At each side of a robot's tilting wrist, a gear's trunnion passes through a ball bearing and is screwed to the piece inside. This part fills the 2 mm between that piece's flat face and the bearing's inner ring, which is 30 mm inside and about 33.8 mm outside; the outer ring stands still. Its exact thickness decides how deep a bevel gear meshes. Four M4 screws pass at 9.5 mm from the axis, at 60, 120, 240 and 300 degrees. Two 4 mm dowels at 0 and 180 degrees, on the same radius, carry up to 30 N m from trunnion to inner piece, and must stay put while the joint is taken apart. It runs in grease; 2,000 a year.

Since thickness sets the mesh, this is a plain disc that the fitter picks to suit, nominally 2 mm. It is turned on the bar from C45, parted off and faced flat.

The diameter is 33.6 mm. That backs the inner ring over nearly its whole width, and stays clear of the outer ring, which doesn't turn.

The dowels are held here. Their holes are reamed to 3.98 mm, so the pins are tight in the disc and can slip into the pieces on both sides. They then stay with the disc when the joint opens. Each carries 30 / 0.019 = 1.6 kN, which is 126 MPa in shear in the dowel.

The four screw holes are 4.5 mm, so the screws only clamp and don't fight the dowels for position.

CAD program (CadQuery, mm):

```python
"""Thrust disc. z runs outward along the trunnion's axis from the wrist's centre: the inner piece's flat face lies at z = 24, the bearing's inner ring at z = 26."""

import math
import cadquery as cq


def polar(r, angle, x=0, y=0):
    return x + r * math.cos(math.radians(angle)), y + r * math.sin(math.radians(angle))


TIGHT = 0.02
TILT_HALF = 24
CHEEK_BEARING = 26
TRUNNION_SCREWS, TRUNNION_DOWELS = [polar(9.5, a) for a in (60, 120, 240, 300)], [polar(9.5, a) for a in (0, 180)]

result = (
    cq.Workplane("XY", origin=(0, 0, TILT_HALF))
    .circle(33.6 / 2)
    .extrude(CHEEK_BEARING - TILT_HALF)  # its thickness is picked at assembly to set the mitre gear
    .faces("|Z")
    .edges()
    .chamfer(0.3)
    .faces(">Z")
    .workplane(origin=(0, 0, CHEEK_BEARING))
    # screw holes
    .pushPoints(TRUNNION_SCREWS)
    .hole(4.5)
    # dowel holes
    .pushPoints(TRUNNION_DOWELS)
    .hole(4 - TIGHT)
)
```
